The ceramic cartridge of a basin mixer must be held down on its seat and come out again for service with an ordinary spanner. Design the piece that holds it; 2,000 a year.

Heights count from the top of the mixer body. The body has an M28 × 1 internal thread, 7.5 mm deep. The cartridge's shoulder, 25 mm across, lies at −5; above it a 19 mm neck rises to +3 and must stay free. A decorative cap screws on to the same M28 × 1 thread above the body, from 0 to 4.5. Inside, the cap is 27 mm wide at 6.5 and narrows evenly to 23 mm at 9.5.

At the 16 bar test the water lifts the cartridge with 800 N, and a push on the lever adds about 400 N at one side. The surroundings are damp, and the piece is hidden.

One thread can do two jobs here: its lower part holds the cartridge and its upper part carries the cap. So the nut has an M28 × 1 outside thread from −5 to +4.2, with 5 mm in the body and the rest standing proud.

It is turned from C360 brass bar, which cuts cleanly and doesn't rust, then milled and tumbled. It needs no plating, as the cap covers it.

With 1.2 kN on 5 mm of thread, the shear is about 1,200 / (π × 27 × 5 × 0.5) = 6 MPa. The 19.6 mm bore clears the neck by 0.3 mm all round and leaves a ring 2.7 mm wide to press on the shoulder.

Above the thread is a hexagon, 22 mm across flats and 3 high, for a normal spanner. Its corners measure 25.4 mm, and at its top the cap is still 26 mm wide. Both ends of the thread have 0.6 mm chamfers as lead-ins.

The part in CadQuery (millimetres):

```python
"""Retaining nut."""

import math

import cadquery as cq

NUT_D = 28
NUT_Z, NUT_BORE, NUT_HEX, CHAMFER = (-5, 4.2, 7.2), 19.6, 22, 0.6

low, mid, high = NUT_Z
result = (
    cq.Workplane("XY", origin=(0, 0, low))
    .circle(NUT_D / 2)
    .extrude(mid - low)
    .edges("%CIRCLE")
    .chamfer(CHAMFER)
    .faces(">Z")
    .workplane()
    .polygon(6, NUT_HEX / math.cos(math.pi / 6))
    .extrude(high - mid)
    .faces(">Z")
    .workplane()
    .hole(NUT_BORE)
)
```
